- Carries a GNSS antenna on the hatch of a small survey boat, upright and always in the same place.
- Below: a flat on the hatch, 2.8 mm ABS, with four 4.5 mm holes on a 50 mm circle about the antenna's axis. A plate backs the hatch inside.
- Above: the antenna, 0.56 kg, with a 5/8-11 UNC thread 18 mm deep in its base. It must seat on a face, not on the thread's end.
- The antenna's cable plug leaves sideways 6.5 mm above that seat. Fingers need at least 35 mm between hatch and seat.
- Worst load: the boat stops from 1.5 m/s within 50 mm, which gives 13 N sideways, 37 mm above the seat.
- Rain, sun and river water.
- 60 a year.

The load is small: 13 N × 37 mm on the stud's thinnest section, 12.8 mm across, is about 2 MPa. Access and a square seat set the shape.

All of it is round about one axis, so I turn it from 6061-T6 in one piece, drill the four flange holes in a jig, and anodise it against the weather.

- **Height:** the seat stands 41 above the hatch, which leaves room for the plug and fingers.
- **Stud:** 16 long in an 18 deep thread, so the antenna comes down on the 20 mm shoulder. A relief 4 wide under the thread lets the tool run out and the antenna screw fully home.
- **Flange:** 66 across and 5 thick, which leaves 5.75 mm of metal outside each screw hole and spreads the load on the thin ABS.
- **Neck:** 20 across, flaring with a 3 mm radius into the flange, clear of the screw heads.

The model, in build123d:

```python
"""GNSS post."""

import math
from build123d import *

M4_CLEAR = 4.5
GNSS_POST, GNSS_PCD, POST_FLANGE = 41, 50, 5
GNSS_THREAD = (15.875, 25.4 / 11)
POST_OUTSIDE = [(66, 0), (66, POST_FLANGE - 1), (64, POST_FLANGE), (26, POST_FLANGE), (20, POST_FLANGE + 3, -3), (20, GNSS_POST), (GNSS_THREAD[0], GNSS_POST), (GNSS_THREAD[0], GNSS_POST + 14.5), (13, GNSS_POST + 16)]
POST_RELIEF = (12.8, 4)


def turned_section(outside, bore=0):
    """Half the section of a turned piece, in the XZ plane. bore: a diameter right through, or a profile."""
    if not isinstance(bore, list):
        bore = [(bore, outside[0][1]), (bore, outside[-1][1])]
    points, edges = outside + [p[:2] for p in bore[::-1]], []
    if bore[0][0] == 0 and outside[0][0] == 0 or bore[0][1] != outside[0][1]:
        points.append((0, outside[0][1]))
    for a, b in zip(points, points[1:] + [points[0][:2]]):
        start, end = (a[0] / 2, a[1]), (b[0] / 2, b[1])
        if start != end:
            with BuildLine(mode=Mode.PRIVATE) as line:
                RadiusArc(start, end, -b[2]) if len(b) > 2 else Line(start, end)
            edges += line.edges()
    return Plane.XZ * Face(Wire(edges))


def groove(d0, d1, z, wide):
    """The section of a ring between two diameters."""
    return turned_section([(max(d0, d1), z), (max(d0, d1), z + wide)], min(d0, d1))


def on_circle(pcd, count, start=0):
    return [(pcd / 2 * math.cos(a), pcd / 2 * math.sin(a)) for a in (math.radians(start + 360 * k / count) for k in range(count))]


with BuildPart() as post:
    revolve(turned_section(POST_OUTSIDE), Axis.Z)
    revolve(groove(POST_RELIEF[0], 20, GNSS_POST, POST_RELIEF[1]), Axis.Z, mode=Mode.SUBTRACT)
    with Locations(on_circle(GNSS_PCD, 4, 45)):
        Hole(M4_CLEAR / 2)

result = post.part
```
